At each end of an air conditioner's cabinet frame, a rail ties the front post to the rear post at the top. Please design it; we need 2,000 a year, two per cabinet.

Measure from the rear face of the front post. The rear post begins 737 mm away. Both posts are steel tube, 25 mm along the cabinet's length and 50 mm along its depth, and the rail is welded between them, flush with their tops and outer faces. An end panel's top flange lies on the rail and is held by two 4.8 mm tapping screws, 100 and 637 mm from the datum, 12.5 mm in from the outer face. At one end of the cabinet a hanger for a compressor shelf is welded underneath, 244 mm from the datum, and pulls down with 200 N. Indoor air, some vibration.

The rail is a 737 mm length of 50 x 25 x 2 mm S235 tube, the posts' own width, so it lies flush on both sides and can come from common stock. Square sawn ends suit the MIG welds.

I stand the tube on edge. The hanger's 200 N bends it by 200 x 244 x 493 / 737 = 33 N m, and with a section modulus of about 3,350 mm³ that is 10 MPa. Strength is no issue; the depth gives long weld seams on the posts and keeps the frame square.

Two 3.7 mm pilot holes go through the top wall only, 537 mm apart on the centreline. The 2 mm wall gives the tapping screws their thread, so no nuts are needed inside a closed tube. The rail is powder coated with the welded frame. Both ends of the cabinet take the same piece.

CAD program (CadQuery, mm):

```python
"""Top end rail, centred on the origin, z up; the front post's rear face is at y = -368.5."""

import cadquery as cq

D = 889
PANEL = 26
END_W = D - 2 * PANEL
HUNG_INSET = 150
NARROW, WIDE, WALL = 25, 50, 2
END_RAIL = END_W - 2 * WIDE
PILOT = 3.7


def pair(pitch, x=0):
    return [(x, -pitch / 2), (x, pitch / 2)]


def tube(x, y, z):
    """Frame tube of this overall size."""
    bore = cq.Workplane("XY").box(x - 2 * WALL, y, z - 2 * WALL).edges("|Y").fillet(WALL)
    return cq.Workplane("XY").box(x, y, z).edges("|Y").fillet(2 * WALL).cut(bore)


def make_end_rail():
    return tube(NARROW, END_RAIL, WIDE)


blank = make_end_rail()
screws = pair(END_W - 2 * HUNG_INSET)

rail = (
    blank.faces(">Z")
    .workplane(origin=(0, 0, 0))
    .pushPoints(screws)
    .hole(PILOT, WIDE / 2)
)

result = rail
```
